Each leg of a foosball table forks under the cabinet, and this is the outer, steeper branch. Its axis starts where it meets the axis of an upright 80 mm square post, whose top is cut 16 degrees off square, and leans outward by 32 degrees. A horizontal rail, 80 mm wide and 24 mm thick, lies on its top, 247 mm above that start. On its inner face a second 80 mm square branch joins at 87 degrees to its axis, with its lower edge at the inner corner of the post joint. The rail presses down with up to 1.1 kN. The leg stands in full view among hardwood furniture, and 600 arms are needed a year.

I continue the post's section: oak, 80 mm square, 291 mm long on its axis. The lower end is cut at 16 degrees to meet the post, the upper at 32 degrees so that the rail lies flat.

Two joints crowd the lower end. The post's two 12 mm dowels run up the middle plane. The second branch's two enter from the inner face, 20 mm either side of that plane, so they pass the first pair with 8 mm of wood between. All are 41 mm deep.

Treated as a cantilever, the arm sees about 153 N·m there. Counting only the undrilled outer 39 mm, less one dowel hole, the section is 68 x 39² / 6 = 17,200 mm³ and the stress 9 MPa, far below oak's 90.

Two 4.2 mm pilots, 48 mm deep, take the rail's screws. They run upright in a leaning arm, so I start them 15 mm inward of the top's middle. That leaves at least 25 mm of wood to the inner and outer faces.

CAD program (FreeCAD, mm):

```python
"""Steep arm."""

from math import cos, radians, tan
import FreeCAD as App
import Part
from FreeCAD import Vector

CABINET_Z = 560
TIMBER, TIMBER_R = 80, 2
POST_Z, POST_L = 33, 290
STEEP, FLAT = 32, -55  # lean of the two arms from upright
ARM_TOP = 10  # over the cabinet's lower edge
RAIL_SCREW_X = -15  # from the middle of an arm's top
RAIL_SCREW_PITCH = 40
ARM_PILOT = 4.2
ARM_PILOT_DEPTH = 48
DOWEL_D, DOWEL_L, BUTT_PITCH, GLUE_ROOM = 12, 80, 40, 1
MITRE_PITCH, MITRE_SHIFT = 32, 8  # these dowels lean inward in post and arm, so they are set outward
BUTT_TILT = STEEP - 90 - FLAT
BUTT_Z = TIMBER / 2 * (1 / cos(radians(BUTT_TILT)) - tan(radians(STEEP / 2)))
ARM_L = (CABINET_Z + ARM_TOP - POST_Z - POST_L) / cos(radians(STEEP))
MITRE_DOWELS = [Vector(MITRE_SHIFT + s * MITRE_PITCH / 2, 0, 0) for s in (-1, 1)]
BUTT_DOWELS = [Vector(-TIMBER / 2, s * BUTT_PITCH / 2, BUTT_Z) for s in (-1, 1)]
ARM_PILOTS = [Vector(RAIL_SCREW_X, s * RAIL_SCREW_PITCH / 2, 0) for s in (-1, 1)]


def cut_plane(z, lean):
    """Plane of a timber's cut that rises towards +x by lean, at height z on the timber's axis."""
    return App.Placement(Vector(0, 0, z), App.Rotation(Vector(0, 1, 0), -lean))


def timber(length, start, end):
    """Leg timber along z; its two cuts rise towards +x by start and end."""
    half = TIMBER / 2
    low, high = half * tan(radians(start)), half * tan(radians(end))
    outline = Part.makePolygon([
        Vector(-half, -half, -low),
        Vector(half, -half, low),
        Vector(half, -half, length + high),
        Vector(-half, -half, length - high),
        Vector(-half, -half, -low),
    ])
    body = Part.Face(outline).extrude(Vector(0, TIMBER, 0))
    upright = [e for e in body.Edges if abs(e.tangentAt(e.FirstParameter).z) > 0.999]
    return body.makeFillet(TIMBER_R, upright)


DOWEL_DEPTH = DOWEL_L / 2 + GLUE_ROOM

mitre = cut_plane(0, STEEP / 2)
mitre_normal = mitre.Rotation.multVec(Vector(0, 0, 1))
mitre_holes = [
    Part.makeCylinder(DOWEL_D / 2, DOWEL_DEPTH, mitre.multVec(p), mitre_normal)
    for p in MITRE_DOWELS
]
butt_holes = [
    Part.makeCylinder(DOWEL_D / 2, DOWEL_DEPTH, p, Vector(1, 0, 0))
    for p in BUTT_DOWELS
]
# where the top rail's two screws enter the arm
top = cut_plane(ARM_L, STEEP)
into_arm = top.Rotation.multVec(Vector(0, 0, -1))
pilot_holes = [
    Part.makeCylinder(ARM_PILOT / 2, ARM_PILOT_DEPTH, top.multVec(p), into_arm)
    for p in ARM_PILOTS
]

result = timber(ARM_L, STEEP / 2, STEEP)
for hole in mitre_holes + butt_holes + pilot_holes:
    result = result.cut(hole)
Part.show(result)
```
